Under a suction pool cleaner, a curtain has to draw the water close over a vinyl floor without ever sealing to it. It hangs round a shroud of 85 mm outside radius that ends 26 mm above the floor. It is held in a 1.5 mm gap, between heights 31 and 32.5, where there is room out to radius 106: the inner ring, which carries the drive tufts, lies below it and a seat in the head above. Four 6 mm posts cross that gap at radius 91.3, at 54, 144, 216 and 306° from the rear, and two pegs, 2.9 to 3 mm thick there, cross it 93.8 mm to each side and 36.6 mm ahead of centre. Dirt up to 8 mm comes in at 108, 144, 180, 216 and 252°. The pump draws 4 to 6 m³/h, and the head may sink 4 mm as its brushes wear. Yearly need: 20,000, for chlorinated water.

TPU is soft enough to fold over dirt and can be moulded in one piece with its flange. The flange is 1.5 mm thick, fills the gap without being squeezed, and hangs on the posts and pegs through holes with about 0.4 mm of clearance round the posts and 0.3 mm round the pegs.

The curtain ends 4 mm above the floor, so it only touches once the brushes have worn by that much. Slits 1.2 mm wide rise to 22 mm and divide it into 30 flaps that can fold inward one by one. At the five dirt positions a flap is cut short at 13 mm, which leaves a gate about 18 mm wide. With the edge on the floor, gates and slits still leave about 1,400 mm² open, so the suction can't lock the head to the liner.

CAD program (CadQuery, mm):

```python
"""Skirt. Soft curtain that draws the water close over the floor. Its flaps fold inward over dirt and under high suction, and its gates and slits never shut."""

from math import cos, radians, sin, tan
import cadquery as cq

PLAY = 0.2  # running clearance between mouldings
SHROUD_R = 85
POST_D = 6
INNER_N, INNER_R, INNER_Z, INNER_LEAN = 80, 100, 22, 15
INNER_TOP = 31
LEDGE_R = 91.3
LEDGE_ANGLES = (54, 144, 216, 306)
PEG_HOLES, PEG_D, PEG_DEPTH = (24, 55), 2.8, 3.4  # the pegs, 2.8 at the tip, stand in these two of the inner ring's tuft holes, which have no tufts
GATES, GATE_TOP = (108, 144, 180, 216, 252), 13  # ways in for coarse dirt, through the drive tufts and the skirt
SKIRT_T, SKIRT_LOW, SKIRT_FLANGE_R = 1.5, 4, 104
FLAPS, SLIT_W, SLIT_TOP = 30, 1.2, 22
SEAT_Z = INNER_TOP + SKIRT_T


def rear(r, angle):
    """The point at that radius and angle from the rear."""
    return r * sin(radians(angle)), -r * cos(radians(angle))


def slope(run, angle):
    return run * tan(radians(angle))


def outline(*points):
    """A closed outline; a third number rounds that corner."""
    corners = [p[:2] for p in points]
    sketch = cq.Sketch().polygon(corners + corners[:1])
    for p in points:
        if len(p) > 2:
            corner = cq.selectors.NearestToPointSelector((p[0], p[1], 0))
            sketch = sketch.reset().vertices(corner).fillet(p[2])
    return sketch.reset()


def ledge_spots():
    return [rear(LEDGE_R, angle) for angle in LEDGE_ANGLES]


def peg_spots():
    lean = slope(INNER_TOP - PEG_DEPTH / 2 - INNER_Z, INNER_LEAN)
    holes = [rear(INNER_R, 360 * (k + 0.5) / INNER_N) for k in PEG_HOLES]
    return [(x, y + lean) for x, y in holes]


r = SHROUD_R + 0.2
profile = outline(
    (r - 0.3, SKIRT_LOW),
    (r + SKIRT_T - 0.5, SKIRT_LOW),
    (r + SKIRT_T, INNER_TOP, 0.5),
    (SKIRT_FLANGE_R, INNER_TOP),
    (SKIRT_FLANGE_R, SEAT_Z),
    (r, SEAT_Z, 1),
)
skirt = cq.Workplane("XZ").placeSketch(profile).revolve(360, (0, 0, 0), (0, 1, 0))

# The slits between the skirt's flaps, and the gates, where a flap is cut short
pitch = 360 / FLAPS
slit = (
    cq.Workplane("XZ", origin=(0, -(SHROUD_R - 2), 0))
    .placeSketch(
        outline(
            (-SLIT_W / 2 - 0.1, 0),
            (SLIT_W / 2 + 0.1, 0),
            (SLIT_W / 2 - 0.1, SLIT_TOP, 0.45),
            (0.1 - SLIT_W / 2, SLIT_TOP, 0.45),
        )
    )
    .extrude(6)
)
for k in range(FLAPS):
    skirt = skirt.cut(slit.rotate((0, 0, 0), (0, 0, 1), pitch * (k + 0.5)))

gate = (
    cq.Workplane("XZ")
    .moveTo(SHROUD_R - 1.5, 0)
    .lineTo(SHROUD_R + 3.5, 0)
    .lineTo(SHROUD_R + 3.5, GATE_TOP)
    .lineTo(SHROUD_R - 1.5, GATE_TOP)
    .close()
    .revolve(pitch, (0, 0, 0), (0, 1, 0))
)
for angle in GATES:
    skirt = skirt.cut(gate.rotate((0, 0, 0), (0, 0, 1), angle - 90 - pitch / 2))

# The flange hangs on the posts and pegs, and lies unsqueezed between the inner ring and its seat
for spots, d in ((ledge_spots(), POST_D), (peg_spots(), PEG_D)):
    skirt = skirt.cut(
        cq.Workplane("XY", origin=(0, 0, INNER_TOP))
        .pushPoints(spots)
        .circle(d / 2 + 2 * PLAY)
        .extrude(SKIRT_T)
    )

result = skirt
```
